Closing the top of a small gripper, this cover is also the cylinder for its oval piston; heights count from the joint with the 52 × 36 mm housing, which has a step 33 mm wide and 5.4 mm deep, with a gasket pressed to 0.4 mm on it and two air ways that rise to it at x ±14.7, y −10.7 mm. The piston measures 29.6 × 25.6 mm with 9.8 mm corners, its lower face moves from 3 mm above the joint to 4.15 mm below, its shoulders reach 12.5 mm and its 24 mm crown must stop at 16 mm, under 6.5 bar. Air enters from above at x −14.9, y −10.3 mm, and an M3 plug at 8.2 to 11.2 mm keeps it from going on down into the housing; M3 screws with 3 mm heads stand at ±10.7, ±14.7 mm, M4 screws at ±21, ±13.5 mm, two of them in 8 mm sleeves, and 4 mm magnetic switches slide in at x ±2.5 mm, front and back; M8 proximity switches stand upright at the ends, at x ±29 mm, y 0; an adapter lies flat on top, at 20 mm or lower, and 400 covers are needed a year.

The piston dips below the joint, so a 5 mm tongue carries the bore down into the housing's step. The piston then runs in one unbroken wall.

I mill the cover from 7075 and hard-anodise it, which gives the seal a hard track. The bore is 30 × 26 mm with 10 mm corners, flared at its mouth to let the seal in. It ends at 13 mm, and a 25 mm round dome goes on to 16 mm for the crown.

The roof above is 2 mm thick, which makes the cover 18 mm high. At 6.5 bar it sees 0.75 × 0.65 × 12.5² / 2² = 19 MPa.

An undercut 1.5 mm high joins the air inlet to the bore. Notches 4 mm deep sink the M3 heads under the adapter. The switch slots leave 1.05 mm of wall to the bore above its flare, which brings the switches close to the piston.

CAD program (CadQuery, mm):

```python
"""Spring cover."""

from math import radians, tan
import cadquery as cq


class Bore:
    """A drilled hole: its full-diameter depth, its thread, and the diameter of the chamfer at its mouth."""

    def __init__(self, d, depth, tap=0, tap_depth=0, mouth=0, flat=False):
        self.d = d
        self.depth = depth
        self.tap = tap
        self.tap_depth = tap_depth
        self.mouth = mouth
        self.flat = flat


def four(x, y):
    return [(x, y), (-x, y), (-x, -y), (x, -y)]


EDGE = 0.3
DRILL_POINT = 118
BODY_L = 52
BODY_W = 36
HOUSING_TOP = 40
STEP_L, TONGUE_H, TONGUE_PLAY = 33, 5, 0.2
BORE_L, BORE_W, BORE_R, BORE_TOP, BORE_LEAD, BORE_LEAD_ANGLE = 30, 26, 10, 53, 0.4, 30
DOME_D = 25
ROOF_T = 2
COVER_H = 18
COVER_SCREWS = four(10.7, 14.7)
NOTCH_W, NOTCH_DEPTH = 6.2, 4
COVER_SCREW_HOLE = Bore(3.4, COVER_H + TONGUE_H)
MOUNT_X = 21
MOUNT_Y = 13.5
MOUNTS = four(MOUNT_X, MOUNT_Y)
SLEEVES = MOUNTS[::2]
MOUNT_HOLE = Bore(5.3, COVER_H)
SLEEVE_SEAT = Bore(8, 2.5, mouth=8.3, flat=True)
RISERS = [(-14.7, -10.7), (14.7, -10.7)]
FACE_PORTS = [Bore(2.5, 14.5, 3, 11), Bore(2.5, 14.5, 3, 4.5)]  # M3 direct ports
FACE_PORT_SPOTS = [(-14.9, -10.3), (14.9, -10.3)]  # off the risers' axes, so that the adapter's O-rings over them lie clear of the screw notches
RISER_FOOT = Bore(1.6, 9.5)
INLET_AT, INLET_D, INLET_H = (-11.6, -7.5), 8, 1.5
SLOT_X = 2.5
SLOT_D = 4.1
SLOT_SINK = 1.9
SLOT_MOUTH = 3.2
SLOTS = four(SLOT_X, BODY_W / 2 - SLOT_SINK)  # rear pair, then front pair
SENSOR_X = 29
FLUTE_D = 11.6
UP = 1
DOWN = -1


def at_z(z, spots):
    return [(x, y, z) for x, y in spots]


def drill(body, hole, mouths, along):
    """Cuts the hole at each mouth; a thread is plain, at its major diameter."""
    r, top = hole.d / 2, (hole.tap or hole.d) / 2
    profile = [(0, 0), (hole.mouth / 2, 0), (top, hole.mouth / 2 - top)] if hole.mouth else [(0, 0), (top, 0)]
    if 0 < hole.tap_depth < hole.depth:
        profile += [(top, hole.tap_depth), (r, hole.tap_depth), (r, hole.depth)]
    else:
        profile += [(top, hole.depth)]
    profile += [(0, hole.depth + (0 if hole.flat else r / tan(radians(DRILL_POINT / 2))))]
    tool = (
        cq.Workplane("XZ")
        .polyline([(u, along * v) for u, v in profile])
        .close()
        .revolve(360, (0, 0), (0, 1))
    )
    for mouth in mouths:
        body = body.cut(tool.translate(mouth))
    return body


def bore_outline(inset=0):
    """The outline of the cylinder, or of what lies that far inside it."""
    return cq.Sketch().rect(BORE_L - 2 * inset, BORE_W - 2 * inset).vertices().fillet(BORE_R - inset)


def sensor_slots(low, high):
    """Four C-slots from the top down to low, with chamfered mouths."""
    base = cq.Workplane("XY", origin=(0, 0, low))
    slots = base.pushPoints(SLOTS).circle(SLOT_D / 2).extrude(high - low)
    u, face = SLOT_MOUTH / 2, BODY_W / 2
    mouth = (
        cq.Workplane("XY", origin=(0, 0, low))
        .polyline([
            (-u, face - SLOT_SINK), (u, face - SLOT_SINK), (u, face - EDGE),
            (u + EDGE, face), (-u - EDGE, face), (-u, face - EDGE),
        ])
        .close()
        .extrude(high - low)
    )
    for x in (-SLOT_X, SLOT_X):
        rear = mouth.translate((x, 0, 0))
        slots = slots.union(rear).union(rear.mirror("XZ"))
    return slots


roof = BORE_TOP - HOUSING_TOP
cover = (
    cq.Workplane("XY")
    .box(BODY_L, BODY_W, COVER_H, centered=(True, True, False))
    .edges("|Z")
    .chamfer(EDGE)
)
cover = cover.union(cq.Workplane("XY").rect(STEP_L - TONGUE_PLAY, BODY_W).extrude(-TONGUE_H))

cover = cover.cut(
    cq.Workplane("XY", origin=(0, 0, -TONGUE_H))
    .placeSketch(bore_outline())
    .extrude(roof + TONGUE_H)
)
cover = cover.cut(cq.Workplane("XY").circle(DOME_D / 2).extrude(COVER_H - ROOF_T))
cover = cover.cut(
    cq.Workplane("XY", origin=(0, 0, -TONGUE_H))
    .placeSketch(bore_outline(-BORE_LEAD))
    .extrude(BORE_LEAD / tan(radians(BORE_LEAD_ANGLE)), taper=BORE_LEAD_ANGLE)
)

# An undercut at the roof joins the air port at x -14.9 to the cylinder
cover = cover.cut(
    cq.Workplane("XY", origin=(0, 0, roof))
    .center(*INLET_AT)
    .circle(INLET_D / 2)
    .extrude(-INLET_H)
)

for x, y in COVER_SCREWS:
    cover = cover.cut(
        cq.Workplane("XY", origin=(0, 0, COVER_H))
        .center(x, 2 * y)
        .slot2D(2 * abs(y) + NOTCH_W, NOTCH_W, 90)
        .extrude(-NOTCH_DEPTH)
    )

cover = cover.cut(
    cq.Workplane("XY")
    .pushPoints([(-SENSOR_X, 0), (SENSOR_X, 0)])
    .circle(FLUTE_D / 2)
    .extrude(COVER_H)
)
cover = cover.cut(sensor_slots(-TONGUE_H, COVER_H))
cover = drill(cover, COVER_SCREW_HOLE, at_z(-TONGUE_H, COVER_SCREWS), UP)
cover = drill(cover, MOUNT_HOLE, at_z(0, MOUNTS), UP)
cover = drill(cover, SLEEVE_SEAT, at_z(0, SLEEVES), UP)
cover = drill(cover, SLEEVE_SEAT, at_z(COVER_H, SLEEVES), DOWN)
for port, spot in zip(FACE_PORTS, FACE_PORT_SPOTS):
    cover = drill(cover, port, at_z(COVER_H, [spot]), DOWN)
cover = drill(cover, RISER_FOOT, at_z(-TONGUE_H, RISERS), UP)

result = cover
```
